The drawer of our plate sealer needs a nest that puts every microplate in the same place under the press. Datum: nest centre on the tray's top face, y to the rear.

Plates and a metal adapter share the ANSI/SLAS footprint, 127.76 × 85.48 mm, and are set in from above by hand, with up to 20 N. The adapter, or a 5 mm support block, stands on the tray itself with a foot of 110.8 × 74.8 mm, corner radius 4, and takes the sealing force. The adapter's footprint edge starts 4 mm above the tray. The adapter is also used turned over, on an equal foot, and its edge then starts at 15 mm.

Four posts with 6 × 16 mm feet stand on this part at x = ±70.5, y = 26 and 76.5. Each is held by two M3 screws from under the tray, 9.6 mm apart along y. The tray also has M3 clearance holes at (±40, −48). Tips of other screws may stand up at (±50, 47.5) and (11.5, 49.5).

Room: x = ±79.5, y = −54 to 86.5. It is wiped with 70% ethanol. 1,500 a year.

Since adapter and support block stand on the tray, this part only has to locate the ware and carry the posts, and a 5 mm plate is enough. An opening of 111.4 × 75.4 mm lets their foot through with 0.3 mm on each side.

The recess is 128.4 × 86.2 mm, which leaves 0.64 and 0.72 mm of play round the footprint. It is 3 mm deep and leaves a 2 mm ledge for plates that stand in the nest. Its upper edge has a 0.6 mm lead-in. The adapter's edge starts at 4 mm, so it enters the top millimetre. Turned over, the adapter stays clear of the recess, and its foot in the opening locates it. Holes of 6 mm relieve the corners, where a cutter would leave a radius against the plate.

The outline, 148 × 138 mm, is laser-cut from 6061 and runs back far enough to carry all four posts. Only the recess is milled. Post screws pass through 3.6 mm holes, and the same size clears the screw tips. Two M3 threads at the front take screws from below, so the top stays free of heads. Black anodising stands up to wiping.

The model, in CadQuery:

```python
"""Carrier."""

import cadquery as cq

NEST = (128.4, 86.2)
NEST_Y = -117.5
NEST_LEAD = 0.6
NEST_DEPTH = 3
CARRIER_T = 5
CARRIER, CARRIER_Y = (148, 138), -101
LAND = (110.8, 74.8)
LAND_R = 4
UPRIGHT_X = 70.5
UPRIGHT_Y = -91.5
GUARD_POST_Y = -41
UPRIGHT_PITCH = 9.6
UPRIGHTS = [(s * UPRIGHT_X, y) for y in (UPRIGHT_Y, GUARD_POST_Y) for s in (1, -1)]
UPRIGHT_SCREWS = [(x, y + s * UPRIGHT_PITCH / 2) for x, y in UPRIGHTS for s in (1, -1)]
CARRIER_SCREWS = [(x, -165.5) for x in (40, -40)]
GUARD_Y = -29.5
RAIL_X = 50
RAIL_Y = -50
RAIL_SCREWS = [(x, RAIL_Y + y) for x in (RAIL_X, -RAIL_X) for y in (-80, -20, 40, 80)]
MODULE = 1
TEETH = 20
PITCH_R = MODULE * TEETH / 2
PINION_X = -5
PINION_Y = 28
RACK_X = PINION_X + PITCH_R
RACK_SCREWS = [(6.5, y) for y in (-96, -48, 0)]
RACK_TAPS = [(RACK_X + x, PINION_Y + y) for x, y in RACK_SCREWS]

top = cq.Workplane("XY", origin=(0, 0, CARRIER_T))

window = (
    cq.Workplane("XY")
    .rect(LAND[0] + 0.6, LAND[1] + 0.6)  # takes either side of the adapter, or the support block
    .extrude(CARRIER_T)
    .edges("|Z")
    .fillet(LAND_R)
)

carrier = (
    cq.Workplane("XY")
    .center(0, CARRIER_Y - NEST_Y)
    .rect(*CARRIER)
    .extrude(CARRIER_T)
    .edges("|Z")
    .fillet(3)
    .cut(window)
    .copyWorkplane(top)
    .rect(*NEST)
    .cutBlind(-NEST_DEPTH)  # SBS nest
)
carrier = (
    carrier.faces(">Z")
    .edges(
        cq.selectors.BoxSelector(
            (-NEST[0] / 2 - 1, -NEST[1] / 2 - 1, CARRIER_T - 1),
            (NEST[0] / 2 + 1, NEST[1] / 2 + 1, CARRIER_T + 1),
        )
    )
    .chamfer(NEST_LEAD)
)

tips = [(x, y) for x, y in RAIL_SCREWS + RACK_TAPS if NEST_Y + NEST[1] / 2 < y < GUARD_Y]  # room for the tray's screws
carrier = (
    carrier.copyWorkplane(top)
    .pushPoints([(x * (NEST[0] / 2 - 1), y * (NEST[1] / 2 - 1)) for x in (1, -1) for y in (1, -1)])
    .hole(6)
    .pushPoints([(x, y - NEST_Y) for x, y in UPRIGHT_SCREWS + tips])
    .hole(3.6)
    .pushPoints([(x, y - NEST_Y) for x, y in CARRIER_SCREWS])
    .hole(3)
)

result = carrier
```
